A swinging bracket carries a digging boom between two upright cheeks and turns on a vertical boss. This is the upper tie between boss and cheeks.

Datum: the boss's axis at the tie's mid-height. The boss is 70 in diameter and runs through, ending 26 above. The cheeks' inner faces are 58 either side, and their rear edges are 12 behind the axis.

Room ahead: the boom's rounded heel, radius 42, turns about a level pin 105 ahead and 15 below. With the boom fully raised, its straight back runs up from the heel, leaning 4° rearward. Room behind: fixed post plates start 72 behind the axis, and the bracket swings 45° each way in front of them.

When the machine is about to tip, the tie passes 73 kN fore and aft from boss to cheeks, half to each. It works in mud and water. One per machine, 60 a year.

Half of the 73 kN goes to each cheek, across the 23 mm between the boss's hole and the cheek, so it shears and bends the plate along its 64 mm side. In 15 mm plate that is 960 mm², so 36.5 kN gives 38 MPa of shear. On a lever of 23 mm, with a section modulus of 10 240 mm³, it also gives 82 MPa of bending. Together they make 105 MPa, which leaves S355 a factor of three for shocks.

The tie is 116 wide, to sit between the cheeks, and its straight sides are 64 long. They run from the cheeks' rear edges to 52 ahead of the axis, where 11 mm still remains to the boom's heel, and 9 mm to its back when it is fully raised. Behind the boss it closes in a radius of 48. At full swing its rear corner comes nearest to the post and still stays 22 clear.

The hole is 70.4, so the plate slides over the boss and is then welded round it. Since welds make every joint, nothing needs machining: it is laser-cut, tumbled and painted with the bracket.

The model, in build123d:

```python
"""Bracket yoke."""

import math
from build123d import *

BUSH_FLANGE = 2
EAR_T = 15
KING_BOSS_D = 70
BOOM_W = 110
CHEEK_GAP = BOOM_W + 2 * BUSH_FLANGE + 2


def eye(centre, radius):
    """A corner of an outline that wraps a circle."""
    return (*centre, 0, radius)


def outline(corners, closed=True):
    """Lines and tangent arcs through corners (x, y), (x, y, fillet) and eyes, anticlockwise."""
    nodes = [(Vector(c[0], c[1]), *(*c[2:], 0, 0)[:2]) for c in corners]
    runs = []
    for (a, _, ra), (b, _, rb) in zip(nodes, nodes[1:] + nodes[:closed]):
        way = (b - a).normalized().rotate(Axis.Z, math.degrees(math.asin((ra - rb) / (b - a).length)))
        out = Vector(way.Y, -way.X)
        runs.append([a + out * ra, b + out * rb, way])
    arcs = {}
    for k in range(not closed, len(runs)):
        (point, fillet_r, wrap), before, after = nodes[k], runs[k - 1], runs[k]
        if fillet_r:
            back = fillet_r * math.tan(math.radians(before[2].get_angle(after[2])) / 2)
            before[1], after[0] = point - before[2] * back, point + after[2] * back
        if fillet_r or wrap:
            arcs[k] = [Edge.make_tangent_arc(before[1], before[2], after[0])]
    return [edge for k, run in enumerate(runs) for edge in arcs.get(k, []) + [Edge.make_line(run[0], run[1])]]


def profile(*corners):
    return Face(Wire(outline(corners)))


def upward(face):
    return face if face.normal_at().Z > 0 else -face


def holes(diameter, *centres):
    return [Face(Wire.make_circle(diameter / 2)).moved(Location(c)) for c in centres]


def plate(shape, thickness, *cutouts):
    """A sketch with its cut-outs, extruded evenly about z = 0."""
    with BuildPart() as part:
        with BuildSketch():
            add(shape)
            for cutout in cutouts:
                add(upward(cutout), mode=Mode.SUBTRACT)
        extrude(amount=thickness / 2, both=True)
    return part.part


front = 52

half = CHEEK_GAP / 2

result = plate(profile((-half, -front), (half, -front), (half, 12), eye((0, 0), 48), (-half, 12)), EAR_T, *holes(KING_BOSS_D + 0.4, (0, 0)))
```
